Two 3 mm aluminium deck sheets of a load carrier meet over a beam that runs fore and aft. Something must hold both edges down and close the joint, yet let either sheet come off for service.

Measured rearward from the edge of a cross strip, and sideways from the beam's middle:

- the sheets' edges lie 7 mm to each side of the middle, on a beam 40 mm wide, whose corners are rounded by 6 mm;
- M6 threads are set in the beam at 127, 547 and 967 mm;
- at 1,096 mm one of the sheets begins to bend down over the deck's end;
- cargo is dragged across, so nothing but screw heads may stand more than 5 mm proud, and no corner may catch.

Outdoors, with boots and grit. One per carrier, 25 a year.

A flat clamping strip does all three jobs: it bridges the 14 mm gap, presses on both edges and comes off with three screws. I laser-cut it from 3 mm 5052 sheet, like the deck, so it wears and corrodes alike and stays under the 5 mm limit.

It is 70 mm wide. That laps each sheet by 35 − 7 = 28 mm, more than the 20 − 6 − 7 = 7 mm by which the sheets rest on the beam's flat top, so the clamping acts over the full seat.

It starts 1 mm from the cross strip, to allow for tolerance, and ends at 1,096 mm, where one sheet begins to curve. Any longer and its end would stand clear of the bend and catch loads. That makes it 1,095 mm long.

The corners are rounded by 3 mm. Left as the laser cuts them, the strip's edges would snag straps and cut hands, so its outline is chamfered by 0.3 mm on both faces before it is painted. Three 6.6 mm holes match the threads and leave some play for the beam's welding errors.

CAD program (FreeCAD, mm):

```python
"""Long strip. x runs rearward, with the cross strip's edge at x = 463; y = 0 is the beam's middle, and z = 0 the strip's underside."""

import FreeCAD as App
import Part
from FreeCAD import Vector

CLEAR = {3: 3.4, 4: 4.5, 5: 5.5, 6: 6.6, 8: 9, 10: 11, 12: 13.5, 16: 16.5}
DECK_REAR = 1565
PANEL_T = 3
EDGE_BREAK = 0.3  # on the outline, top and bottom, before the paint
STRIPS_X = (-287, 420)
STRIP_W = 86
LONG_STRIP_W, LONG_STRIP_SCREWS_X = 70, (590, 1010, 1430)


def drilled(shape, places, diameter):
    holes = [Part.makeCylinder(diameter / 2, PANEL_T + 2, Vector(x, y, -1)) for x, y in places]
    return shape.cut(holes)


def make_long_strip():
    first, last = STRIPS_X[1] + STRIP_W / 2 + 1, DECK_REAR - 2 * PANEL_T
    strip = Part.makeBox(last - first, LONG_STRIP_W, PANEL_T, Vector(first, -LONG_STRIP_W / 2, 0))
    corners = [e for e in strip.Edges if abs(e.CenterOfMass.z - PANEL_T / 2) < 0.01]
    strip = strip.makeFillet(3, corners)
    outline = [e for e in strip.Edges if abs(e.CenterOfMass.z - PANEL_T / 2) > PANEL_T / 2 - 0.01]
    strip = strip.makeChamfer(EDGE_BREAK, outline)
    return drilled(strip, [(x, 0) for x in LONG_STRIP_SCREWS_X], CLEAR[6])


result = make_long_strip()
Part.show(result)
```
